Joining motor, gas valve and cylinder of a cryopump, this part holds helium at up to 26 bar. From the crossing of the vertical rod axis and the motor axis, the 130 mm cylinder flange, recessed 84 mm, lies 65 mm below; a guide cap with a 53 × 23 mm spigot, 55 mm above; a motor plate with an 84 × 8 mm spigot, 40 mm to one side; and 48 mm to the other a valve cover, whose 58 and 55 mm steps part at a cylinder port 37.5 mm out, ahead of a 55 × 13 mm bearing at 12.5 mm. A yoke 52 mm wide moves ±12.5 mm beside a 49 mm guide ring, its 12 mm rod leaving downward through an 18 mm bush and seal; a cylinder relief valve (M12 × 1.5) and hose saddle sit behind, two people lift the pump, and 400 are made yearly.

Aluminium 6061-T6 weighs about a third of steel, which matters in a pump lifted by hand. Foot and block are one piece, turned from 140 mm bar and then milled, so no joint between them can leak.

The crankcase is 64 mm wide and clears the yoke by 6 mm a side. Its flat walls are 18 mm thick between the threaded holes. A clamped strip 54 mm high sees 2.6 MPa × 54² / (2 × 18²) = 12 MPa. Corners of 11 mm radius let a stout cutter reach the floor, 49 mm deep.

The bush seat below and the cap's bore above are turned on one axis, because they guide the same rod.

The valve bore steps from 58 to 55 mm at 34 mm from the rod axis. The cover's inner O-ring therefore passes the port at 37.5 mm without rubbing on its edge. From the port a 6 mm duct drops straight to the cylinder. A separate 5 mm duct leads from the cylinder to the relief valve, so the gas valve can never shut it off.

The model, in FreeCAD:

```python
"""Housing."""

import FreeCAD as App
import Part
from FreeCAD import Vector
import math

DEBURR = 0.3  # chamfer on the foot's rims and on the block's edges at the motor face
HEAD_D = 130
HEAD_PCD = 118
WARM_T = 13
FOOT_T = 14
WARM_Z = 398
FOOT_Z = WARM_Z + WARM_T
CYLINDER_SCREWS, FOOT_SCREWS, UNDER_SCREWS = (-10, 80, 170, 260), (-20, 11, 70, 101, 250, 281), (160, 191)
AXIS_Z, BLOCK_TOP, BLOCK_W, MOTOR_FACE, VALVE_FACE = 476, 55, 100, -40, 48
FOOT = FOOT_Z - AXIS_Z
SIDE_CHAMFER, END_CHAMFER = 9, 5
SPIGOT_D = 84
SPIGOT_L = 8
FOOT_SPIGOT = 3
SEAT_LEAD = 0.8
PLAY = 0.06
CASE_W, CASE_FLOOR, CASE_CORNER = 64, 9, 11
ROD_D, BUSH_D, BUSH_L, BUSH_Z, ROD_SEAL_H = 12, 18, 14, -58, 4
SEAL_MOUTH = BUSH_Z - ROD_SEAL_H - 2
CLIP_BORE, CLIP_TOP, CLIP_GROOVE = 22, SEAL_MOUTH - 1, 1.1  # DIN 472, in a bore that the seal passes untouched
SEAT_D = 55
SEAT_X = 12.5
SEAT_EYE = 49
MOUTH_D, MOUTH_X = 58, 34  # the bore for the valve cover is stepped, so that no O-ring slides over the gas port
DOWEL_D = 4
DOWEL_IN = 7
PIN_TIGHT = 0.02
GAS_X = 37.5
GAS_D = 6
CAP_PCD = 62
CAP_BORE = 53
CAP_IN = 23
COVER_PCD = 70
PLATE_SCREW = 43
GAS_THREAD = (12, 1.5)
SCALLOP_D = 26
SCALLOP_Y = 54
SCALLOP_DEEP = 2
SADDLE_X = 29
SADDLE_SCREW = 22
SAFETY_AT = (4.5, BLOCK_W / 2, -36)  # helium relief, open to the cylinder at every position of the valve
UP, DOWN, LEFT, RIGHT = Vector(0, 0, 1), Vector(0, 0, -1), Vector(-1, 0, 0), Vector(1, 0, 0)
FRONT, BACK = Vector(0, -1, 0), Vector(0, 1, 0)


def polar(r, angle, z=0):
    return r * math.cos(math.radians(angle)), r * math.sin(math.radians(angle)), z


def on_circle(pcd, angles, z=0):
    return [polar(pcd / 2, a, z) for a in angles]


def evenly(n, first=0):
    return [first + 360 * k / n for k in range(n)]


def on_face(x, places):
    """A pattern round the motor's axis, on an end face of the housing."""
    return [(x, u, v) for u, v, _ in places]


def plate_corners(z=0):
    return [(u * PLATE_SCREW, v * PLATE_SCREW, z) for u in (-1, 1) for v in (-1, 1)]


CORNERS = evenly(4, 45)
SIXTHS = evenly(6, 30)
# at, way, d, depth, pitch, kind
HOUSING_HOLES = [
    (on_circle(HEAD_PCD, FOOT_SCREWS, FOOT), UP, 5.5, FOOT_T),
    (on_circle(HEAD_PCD, UNDER_SCREWS, FOOT), UP, 5, FOOT_T, 0.8),
    (on_circle(HEAD_PCD, CYLINDER_SCREWS, FOOT), UP, 8, FOOT_T),  # clear of the cylinder screws' tips
    ([(GAS_X, 0, FOOT - FOOT_SPIGOT)], UP, GAS_D, 41),  # from the valve to the cylinder
    (on_circle(CAP_PCD, SIXTHS, BLOCK_TOP), DOWN, 4, 8.5, 0.7, "blind"),
    (on_face(MOTOR_FACE, plate_corners()), RIGHT, 6, 16, 1, "blind"),
    (on_face(VALVE_FACE, on_circle(COVER_PCD, CORNERS)), LEFT, 5, 12, 0.8, "blind"),
    ([(VALVE_FACE, -COVER_PCD / 2, 0)], LEFT, DOWEL_D - PIN_TIGHT, DOWEL_IN, 0, "reamed"),  # the cover seats one way round only
    ([(SADDLE_X, BLOCK_W / 2, side * SADDLE_SCREW) for side in (-1, 1)], FRONT, 5, 12, 0.8, "blind"),
    ([SAFETY_AT], FRONT, GAS_THREAD[0], 12.5, GAS_THREAD[1], "blind"),
    ([(SAFETY_AT[0], 34, FOOT - FOOT_SPIGOT)], UP, 5, SAFETY_AT[2] - FOOT + FOOT_SPIGOT, 0, "pointed"),  # from the cylinder to the helium relief
    ([(0, -BLOCK_W / 2, -3)], BACK, 10, 11, 1.5, "blind"),
]


def disc(d, z0, z1):
    return Part.makeCylinder(d / 2, z1 - z0, Vector(0, 0, z0))


def lead_in(d, mouth, way, length, flare=0.6):
    """A cone at the mouth of a bore, over which a seal slides in."""
    return Part.makeCone(d / 2 + flare, d / 2, length, mouth, way)


def rim(piece, z):
    return [e for e in piece.Edges if abs(e.CenterOfMass.z - z) < 0.01]


def drill(piece, at, way, d, depth, pitch=0, kind="through"):
    for place in at:
        mouth = Vector(*place)
        piece = piece.cut(Part.makeCylinder(d / 2, depth, mouth, way))
        if pitch and kind == "blind":
            piece = piece.cut(Part.makeCylinder((d - pitch) / 2, depth + 2 * pitch, mouth, way))
        if kind == "reamed":
            piece = piece.cut(Part.makeCylinder(d / 2 - 0.1, depth + 1, mouth, way))
        if kind == "pointed":
            piece = piece.cut(Part.makeCone(d / 2, 0, 0.3 * d, mouth + way * depth, way))
    return piece


def housing_blank():
    blank = disc(HEAD_D, FOOT, BLOCK_TOP)
    blank = blank.makeChamfer(DEBURR, rim(blank, FOOT))
    blank = blank.fuse(disc(SPIGOT_D - PLAY, FOOT - FOOT_SPIGOT, FOOT))
    for tool in (
        disc(BUSH_D, FOOT - FOOT_SPIGOT, BUSH_Z + BUSH_L),
        disc(CLIP_BORE, FOOT - FOOT_SPIGOT, SEAL_MOUTH),
        lead_in(BUSH_D, Vector(0, 0, SEAL_MOUTH), UP, 1.5, 0.5),
        disc(CLIP_BORE + 1, CLIP_TOP - CLIP_GROOVE, CLIP_TOP),
        disc(ROD_D + 1, FOOT, 2 - SPIGOT_D / 2),
        disc(CAP_BORE, BLOCK_TOP - CAP_IN - 1, BLOCK_TOP),
        lead_in(CAP_BORE, Vector(0, 0, BLOCK_TOP), DOWN, 1.5),
    ):
        blank = blank.cut(tool)
    return blank


def crankcase(x):
    """A circle with flat sides and rounded corners, across the motor's axis at x."""
    r = SPIGOT_D / 2
    u = CASE_W / 2 - CASE_CORNER
    turn = math.acos(u / (r - CASE_CORNER))
    v = (r - CASE_CORNER) * math.sin(turn)
    corner = (
        (CASE_W / 2, v),
        (u + CASE_CORNER * math.cos(turn / 2), v + CASE_CORNER * math.sin(turn / 2)),
        (r * math.cos(turn), r * math.sin(turn)),
    )
    a, b, c, d = [[Vector(x, i * p, j * q) for p, q in corner] for i, j in ((1, 1), (-1, 1), (-1, -1), (1, -1))]
    curves = [
        Part.Arc(*a),
        Part.Arc(a[2], Vector(x, 0, r), b[2]),
        Part.Arc(*b),
        Part.LineSegment(b[0], c[0]),
        Part.Arc(*c),
        Part.Arc(c[2], Vector(x, 0, -r), d[2]),
        Part.Arc(*d),
        Part.LineSegment(d[0], a[0]),
    ]
    return Part.Face(Part.Wire([k.toShape() for k in curves]))


def block_section(x):
    """A rectangle across x, its top corners cut off."""
    w = BLOCK_W / 2
    outline = [
        (-w, FOOT),
        (w, FOOT),
        (w, BLOCK_TOP - SIDE_CHAMFER),
        (w - SIDE_CHAMFER, BLOCK_TOP),
        (-w + SIDE_CHAMFER, BLOCK_TOP),
        (-w, BLOCK_TOP - SIDE_CHAMFER),
        (-w, FOOT),
    ]
    return Part.Face(Part.makePolygon([Vector(x, y, z) for y, z in outline]))


housing = block_section(MOTOR_FACE).extrude(RIGHT * (VALVE_FACE - MOTOR_FACE))
motor_edges = [e for e in housing.Edges if abs(e.CenterOfMass.x - MOTOR_FACE) < 0.01 and e.CenterOfMass.z > FOOT + 1]
housing = housing.makeChamfer(DEBURR, motor_edges)
wedge = Part.makePolygon([Vector(x, -BLOCK_W, z) for x, z in (
    (VALVE_FACE - END_CHAMFER - 1, BLOCK_TOP + 1),
    (VALVE_FACE + 1, BLOCK_TOP + 1),
    (VALVE_FACE + 1, BLOCK_TOP - END_CHAMFER - 1),
    (VALVE_FACE - END_CHAMFER - 1, BLOCK_TOP + 1),
)])
housing = housing.cut(Part.Face(wedge).extrude(BACK * (2 * BLOCK_W)))

# the foot is oversize by 10 all round, its chamfer too: DEBURR is left of it at HEAD_D
foot = disc(HEAD_D + 20, FOOT - FOOT_SPIGOT, FOOT + FOOT_T)
foot = foot.makeChamfer(10 + DEBURR, rim(foot, FOOT + FOOT_T))
foot = foot.rotated(Vector(0, 0, 0), UP, 45)  # the seam lies in the block's corner
housing = housing.fuse(foot)
housing = housing.common(housing_blank())  # the block's corners and the foot are the turned round

case_mouth = MOTOR_FACE + SPIGOT_L + 2
housing = housing.cut(crankcase(case_mouth).extrude(RIGHT * (CASE_FLOOR - case_mouth)))
for x, way, d, depth in (
    (MOTOR_FACE, RIGHT, SPIGOT_D, SPIGOT_L + 2),
    (VALVE_FACE, LEFT, MOUTH_D, VALVE_FACE - MOUTH_X),
    (MOUTH_X, LEFT, SEAT_D, MOUTH_X - SEAT_X),
):
    mouth = Vector(x, 0, 0)
    housing = housing.cut(Part.makeCylinder(d / 2, depth, mouth, way))
    housing = housing.cut(lead_in(d, mouth, way, SEAT_LEAD, SEAT_LEAD))
housing = drill(housing, [(SEAT_X, 0, 0)], LEFT, SEAT_EYE, SEAT_X - CASE_FLOOR)
for holes in HOUSING_HOLES:
    housing = drill(housing, *holes)
housing = drill(housing, [(VALVE_FACE, SCALLOP_Y, 0)], LEFT, SCALLOP_D, SCALLOP_DEEP)  # clear of the lock nut on the hose's elbow, which screws into the valve cover

result = housing.removeSplitter()
Part.show(result)
```
